A robot's removable dust bin carries two charging pads. When the bin is pushed in, a spring contact in the chassis must touch each pad and pass 1 A at up to 19 V. Design the contact.

Datum: the top of a screw boss, and the axis of its 2.2 mm screw.

- The pad is an upright metal face 12 mm wide. With the bin home it stands 7.0 mm from the screw's axis and reaches 24 mm above the boss.
- The bin arrives square to that face and may sit back by up to 0.5 mm.
- Contact force: at least 0.5 N in every position, and under 1.5 N so that the bin's latch closes easily.
- The contact reaches the pad through a slot 8.6 mm wide, open up to 33 mm above the boss.
- A lead is soldered to it beside the screw.
- Dust and some damp. 100,000 a year.

This is a leaf spring that also conducts, so it is phosphor bronze strip, 0.3 by 8 mm, blanked, bent and nickel plated against damp.

An 8 mm foot lies on the boss under the screw and leaves room for the solder joint. From it the leaf rises 21 mm to a rounded crest that meets the pad. Above the crest the tip bends away, so that its cut edge never scrapes the pad.

The leaf is bent 6 degrees further than it sits, which is 2.2 mm at the crest. The 1.9 mm of foot between the screw's head and the bend flexes too. With 110 GPa and a length of 21.2 mm, that gives 110,000 × 0.018 × 2.2 / (21.2³ / 3 + 1.9 × 21.2²) = 1.1 N. If the bin sits back 0.5 mm, 0.8 N remains. A degree more or less in bending changes either force by 0.2 N, so both stay between 0.5 and 1.5 N.

With 4 degrees, which is 1.5 mm at the crest, only 0.49 N would remain with the bin back. That just misses the 0.5 N needed and leaves nothing for the spread in bending. At 6 degrees the stress at the foot is about 190 MPa, low for spring-hard bronze.

The part in CadQuery (millimetres):

```python
"""Bin contact, drawn as it sits against the pad, without the extra bend that makes it press.

x and z are the robot's, and y is measured from the strip's own middle: the screw's axis is at x = -78.6, y = 0, the boss's top at z = 19, and the pad lies toward -x.
"""

import math
import cadquery as cq

BIG, SMALL = 2.9, 2.2  # thread-forming screws
CLEAR = {BIG: 3.2, SMALL: 2.4}
BIN_FRONT = -86
PAD_T = 0.4
LEAF_X, LEAF_Z, LEAF_T, LEAF_BEND = -78.6, (19, 40), 0.3, 1  # leaves that take the charge from the bin to the chassis
CONTACT_W = 8


def sin(angle):
    return math.sin(math.radians(angle))


def cos(angle):
    return math.cos(math.radians(angle))


def polar(r, angle, about=(0, 0)):
    return about[0] + r * cos(angle), about[1] + r * sin(angle)


def strip(path, t, radius, width):
    """A strip bent to the left, whose right-hand face follows the path, with the same inside radius at each bend."""
    ways = [math.degrees(math.atan2(b[1] - a[1], b[0] - a[0])) for a, b in zip(path, path[1:])]
    far = []
    for at, a, b in zip(path, ways[:1] + ways, ways + ways[-1:]):
        turn = (b - a + 180) % 360 - 180
        far.append(polar(t / cos(turn / 2), a + 90 + turn / 2, at))
    body = cq.Workplane("XZ").polyline(path + far[::-1]).close().extrude(width / 2, both=True)
    # the inside of the bends first: the outside's rounding would cut through a sharp one
    for corners, r in ((far[1:-1], radius), (path[1:-1], radius + t)):
        for x, z in corners:
            body = body.edges(cq.selectors.NearestToPointSelector((x, 0, z))).fillet(r)
    return body


def leaf_path():
    """The bin contact's strip as (x, z) corners, from its tip over the crest to its foot."""
    crest, (foot, top) = BIN_FRONT + PAD_T - 0.1, LEAF_Z
    return [(crest + 2.7, top + 4), (crest, top), (LEAF_X - 4, foot), (LEAF_X + 4, foot)]


hole = (
    cq.Workplane("XY", origin=(LEAF_X, 0, LEAF_Z[0] - 1))
    .circle(CLEAR[SMALL] / 2)
    .extrude(2)
)

result = strip(leaf_path(), LEAF_T, LEAF_BEND, CONTACT_W).cut(hole)
```
